A small gimbal motor needs a rear cover that carries its second bearing. The housing is 62 mm across with a 50.04 mm bore and four M2.5 threads on a 56 mm circle; its rear face is the datum, and the windings inside end 1.9 mm in front of it. The bearing, 21 mm across and 5 mm wide, lies 1 to 6 mm behind it and must run in line with one in the housing, 23 mm away. Behind the cover, a ring with a 49 mm bore is clamped on by the same screws. A driver board hangs there on two M2 screws, 36 mm apart, with parts down to 7.5 mm from the datum, and three phase wires must reach it. A hard landing loads the bearing with 740 N across or, on the upright axis, 200 N toward the housing. Quantity: 180 a year.

Alignment matters most here: two bearings only 23 mm apart bind if their seats are out of line. So a 1.5 mm long spigot, 50.01 mm across, centres the cover in the housing's bore, and the bearing seat is held within 0.03 mm of it. The spigot ends 0.4 mm short of the windings.

The part is round, so it is turned from 6061, with the bearing seat first and the spigot in soft jaws. The seat is 21.03 mm, which leaves a film for retaining compound. A land with a 19 mm bore stops the bearing on the housing side and takes the 200 N push.

The rear face ends flush with the bearing at 6 mm, which keeps 1.5 mm to the board's parts and gives the ring a flat seat. Four 10 mm holes between bearing and rim let the phase wires through and save weight; 2.5 mm of metal remains round the seat.

CAD program (FreeCAD, mm):

```python
"""End bell: the motor's rear cover. The datum, the housing's rear face, is at z = 28, and +z points to the rear."""

import math
import FreeCAD as App
import Part
from FreeCAD import Vector

SIDES = (1, -1)
CLEAR = {2: 2.4, 2.5: 2.9, 3: 3.4, 4: 4.5, 5: 5.3, 6: 6.6}


def polar(radius, angle):
    return radius * math.cos(math.radians(angle)), radius * math.sin(math.radians(angle))


def pair(x, y):
    return [(x, s * y) for s in SIDES]


DRIVE_D, DRIVE_SCREWS = 62, [polar(28, 45 + 90 * k) for k in range(4)]
BEARING_D = 21
BEARING_LAND = 19
BEARING_SEAT = BEARING_D + 0.03
REAR_BEARING = 29
STATOR_D = 50
SPIGOT_D = STATOR_D + 0.01
SPIGOT_L = 1.5
HOUSING_END = 28
BELL_END = 34
BELL_HOLES, BELL_HOLE_D = [polar(18, 45 + 90 * k) for k in range(4)], 10
DRIVER_SCREWS = pair(0, 18)


def half_section(*points):
    """The half section of a turned piece, from (radius, z) or (radius, z, chamfer)."""
    corners = [Vector(p[0], 0, p[1]) for p in points]
    outline = []
    for i, (r, z, *size) in enumerate(points):
        corner = corners[i]
        if size:
            for neighbour in (corners[i - 1], corners[(i + 1) % len(corners)]):
                direction = (neighbour - corner).normalize()
                outline.append(corner + direction * size[0])
        else:
            outline.append(corner)
    return Part.Face(Part.makePolygon(outline + outline[:1]))


def drilled(body, points, diameter):
    """The body with holes right through it, along z."""
    bottom, top = HOUSING_END - SPIGOT_L - 1, BELL_END + 1
    return body.cut([Part.makeCylinder(diameter / 2, top - bottom, Vector(x, y, bottom)) for x, y in points])


rim, seat, spigot = DRIVE_D / 2, BEARING_SEAT / 2, SPIGOT_D / 2
bell = half_section(
    (BEARING_LAND / 2, HOUSING_END - SPIGOT_L),
    (spigot, HOUSING_END - SPIGOT_L, 0.3),
    (spigot, HOUSING_END),
    (rim, HOUSING_END, 0.3),
    (rim, BELL_END, 0.3),
    (seat, BELL_END, 0.3),
    (seat, REAR_BEARING),
    (BEARING_LAND / 2, REAR_BEARING),
).revolve(Vector(0, 0, 0), Vector(0, 0, 1), 360)
bell = drilled(bell, DRIVE_SCREWS, CLEAR[2.5])
bell = drilled(bell, BELL_HOLES, BELL_HOLE_D)
bell = drilled(bell, DRIVER_SCREWS, 2)

result = bell
Part.show(result)
```
